Part wanted: the anvil of the arm's travel stop. A vertical rod slides through it, and a rubber buffer on the rod, 50 mm across, strikes it from above or below with up to 28 kN. The rod wears a 20 mm sleeve, which runs in a plain bush 23 mm outside and 30 long. As the arm lifts, the rod leans by up to 4°, and the part must rock with it. It sits between two brackets, 76 mm apart inside and 10 mm thick, each with a reamed 16 mm hole on one cross axis. The pivots are shoulder screws with a 16 mm shoulder, 20 long, and an M12 thread 18 long. Shop dust gets everywhere. 60 a year.

The part is a short beam, hit in the middle and held at both ends. Flat bar of 50 × 30 mm matches the buffer's 50 mm and the bush's 30 mm. At the middle the 23 mm hole leaves 27 × 30 mm, a modulus of 4,050 mm³. Each pivot carries 14 kN at the middle of its bracket, 43 mm out; with the blow spread over the buffer's face, about 432 N m remains there, or 107 MPa. S235 will do.

The pivots' threads must not take that load. Each end therefore has a 16 mm socket, 7 mm deep, in which the shoulder itself bears at 14,000 / (16 × 7) = 125 MPa on average, and harder at the mouth. Behind it an M12 thread runs through to the bush's hole, and the screw stops 1 mm short of the bush. The bracket pushes 9 mm outside the socket's middle, so 126 N m also tips each screw. The thread's pull must hold the shoulder down on the socket's floor against that: at least 126 / 0.008 = 16 kN. Tightened to 80 N m, with thread lock, it pulls about 33 kN.

A length of 75 mm leaves 0.5 mm to each bracket, so it rocks freely. Sawing the bar gives the form; reaming, counterboring and tapping finish it.

CAD program (OpenSCAD, mm):

```openscad
// Stop guide.

$fn = 96;

STOP_GAP = 76;
GUIDE_W = 50;
GUIDE_H = 30;
GUIDE_BUSH_D = 23;
GUIDE_PIVOT_D = 16;
GUIDE_SOCKET = 7;
SHOULDER_THREAD = 12;  // ISO 7379: thread of the 16 mm shoulder screw

half = STOP_GAP / 2 - 0.5;
eps = 0.01;

// A flat-bottomed or through hole, down from the current place.
module bore(d, depth) {
    translate([0, 0, -depth])
        cylinder(d = d, h = depth + eps);
}

difference() {
    cube([GUIDE_W, 2 * half, GUIDE_H], center = true);

    cylinder(d = GUIDE_BUSH_D, h = GUIDE_H + 2 * eps, center = true);

    for (s = [1, -1])
        translate([0, s * half, 0])
            rotate([-90 * s, 0, 0]) {
                bore(GUIDE_PIVOT_D, GUIDE_SOCKET);
                bore(SHOULDER_THREAD, half);
            }
}
```
